A gloved hand swings this lever through 90°, from upright to the left, to turn the cam that clamps a pump lid, with no more than 50 N at the hand; the cam is estimated to need 2.5 N m at its peak. The lever stands on a flat seat on the cam, 23 mm from the cam's pivot, over an M8 threaded hole 13 mm deep. Measured from that seat, its first 30 mm sweep past the lid's rear face, 10 mm in front of the lever's axis, and a cover stands 18 mm behind the axis once the lever lies to the left; the lever is wiped with 70% ethanol, and 60 are needed a year.

The lid leaves only 10 mm beside the axis near the cam, so the lever starts slim and thickens toward the hand. A 12 mm neck runs for 16 mm, then a taper meets a rounded end 27 mm across. At 30 mm the radius is still only 8.1 mm, and the end clears the cover by 4.5 mm.

With 80 mm above the seat, the middle of the rounded end is 89.5 mm from the pivot, and 2.5 N m takes 28 N. This is to be measured.

It is turned in one piece from 303 bar, which cuts cleanly and stands the wipe. The straight neck also gives the lathe a grip while the dome is turned. The M8 stud is 12 mm long, with a 6.2 mm relief under the shoulder so that it seats flat. The relief is the weakest section: 50 N x 69 mm / 23.4 mm³ = 147 MPa, below yield.

CAD program (CadQuery, mm):

```python
"""Lever."""

from math import asin, atan2, cos, hypot, pi, sin
import cadquery as cq

LEVER_L, LEVER_D, LEVER_NECK, LEVER_BALL, LEVER_STUD = 80, 12, 16, 27, 12

r, ball = LEVER_D / 2, LEVER_BALL / 2
rise = LEVER_L - ball - LEVER_NECK
flare = asin(ball / hypot(r, rise)) - atan2(r, rise)
mid = (pi / 2 - flare) / 2

lever = (
    cq.Workplane("XZ")
    .moveTo(0, -LEVER_STUD)
    .lineTo(3, -LEVER_STUD)
    .lineTo(4, 1 - LEVER_STUD)
    .lineTo(4, -2.5)
    .lineTo(3.1, -2.5)
    .lineTo(3.1, 0)
    .lineTo(r, 0)
    .lineTo(r, LEVER_NECK)
    .lineTo(ball * cos(flare), LEVER_L - ball - ball * sin(flare))
    .threePointArc(
        (ball * cos(mid), LEVER_L - ball + ball * sin(mid)),
        (0, LEVER_L),
    )
    .close()
    .revolve(360, (0, 0, 0), (0, 1, 0))
)

result = lever
```
